A checkweigher for small food pieces needs a see-through cover that keeps drafts off its weighing belt. 60 a year.

Datum: the middle of four slots, on top of the two lips that carry the cover; x runs with the product.

- Slots at x ±240, y ±203.5 mm, each 38 mm long in x and 6 mm wide, through 2 mm sheet
- Weighing belt: roller axes at x -290 and +30, belt surface 6 mm above the datum; cover all of this run and at least 200 mm beyond it downstream
- At least 150 mm free above the belt, for a hand with a test weight
- Two sensor posts at x -252 reach y ±181, screw heads included, and 64 mm up; stay clear of them
- Both ends open for the product
- Lifts off without tools, by one person; rinsed daily

The cover has to be clear, light and quick to lift, so it is one sheet of 5 mm acrylic, laser-cut and bent hot over a form into a channel. A mould would not pay at 60 a year.

The walls stand over the slots, 412 mm apart outside. Their inner faces at 201 mm pass the sensor posts with 20 mm to spare. At 186 mm high, the hood leaves 175 mm above the belt. It is 596 mm long, from 8 mm before the first roller's axis to 268 mm past the second.

Four tongues, 30 mm wide and 10 mm deep, are cut in one with the walls and drop into the slots. They have 0.5 mm of play on each face, and no screw is needed. The inside bend radius of 32 mm suits hot bending and leaves no tight corner to clean.

Weight: 0.74 x 0.60 x 0.005 m x 1,190 kg/m³ = 2.6 kg.

The model, in OpenSCAD:

```openscad
// Hood.

$fn = 96;

HOOD_L = 596;
HOOD_Y = 206;
HOOD_H = 186;
HOOD_T = 5;
HOOD_R = 32;
HOOD_TAB_X = 240;

eps = 0.01;

y = HOOD_Y - HOOD_T / 2;

// The end view of a block standing on z = 0, its two top corners rounded.
// "below" carries it on under z = 0.
module arch(y, height, r, below = 0) {
    hull() {
        translate([-y, -below])
            square([2 * y, height - r + below]);
        for (side = [-1, 1])
            translate([side * (y - r), height - r])
                circle(r = r);
    }
}

module piece() {
    rotate([90, 0, 90])
        linear_extrude(height = HOOD_L, center = true)
            difference() {
                arch(HOOD_Y, HOOD_H, HOOD_R + HOOD_T);
                arch(HOOD_Y - HOOD_T, HOOD_H - HOOD_T, HOOD_R, below = eps);
            }
}

// tongues that drop into the four slots
module tabs() {
    for (sx = [-1, 1], sy = [-1, 1])
        translate([sx * HOOD_TAB_X - 15, sy * y - HOOD_T / 2, -10])
            cube([30, HOOD_T, 10 + eps]);
}

union() {
    piece();
    tabs();
}
```
